- Closes the gap between a level conveyor tube and the chute welded under its outlet, at each end of the outlet. 600 a year.
- Datum: the tube's axis. The tube is 160 mm outside.
- The outlet is 183 mm long. Round the tube it reaches up to 46 mm below the axis on both sides, and must stay open.
- The chute's side plates stand 160 mm apart inside.
- At the rear station, 0.5 to 3.5 mm behind the outlet, the chute's sloping back plate lies 93 mm below the axis and falls away forward.
- At the front station, 3 to 6 mm ahead of the outlet, a cover plate is welded on. Its upper edge is 86 mm below the axis.
- 10 t/h of wheat falls past. All joints are welded.

Between a round tube and straight side plates two corners stay open, and seed would trickle out of them along the tube. A flat plate across the chute with the tube's curve cut into it shuts both, and ties the side plates together as well.

I cut it by laser from 3 mm S235, 160 mm wide to fit between the side plates. The curve is 160.2 mm across, close enough for a fillet weld. Its horns reach up to 30 mm below the axis, 16 mm higher than the outlet's edge, so seed can't get round them.

The foot lies 92 mm below the axis. There the rear plate comes within 1 mm of the chute's sloping back, which a weld closes, and the front plate laps the cover by 6 mm. One shape therefore does for both ends.

CAD program (CadQuery, mm):

```python
"""Spout saddle. Stands across the spout, under the boom tube."""

import cadquery as cq

TUBE_D = 160
TUBE_R = TUBE_D / 2

SADDLE_DROP = 92

saddle = (
    cq.Workplane("XY")
    .box(TUBE_D, SADDLE_DROP - 30, 3, centered=False)
    .translate((-TUBE_R, -SADDLE_DROP, 0))
    .cut(cq.Workplane("XY").circle((TUBE_D + 0.2) / 2).extrude(3))
)

result = saddle
```
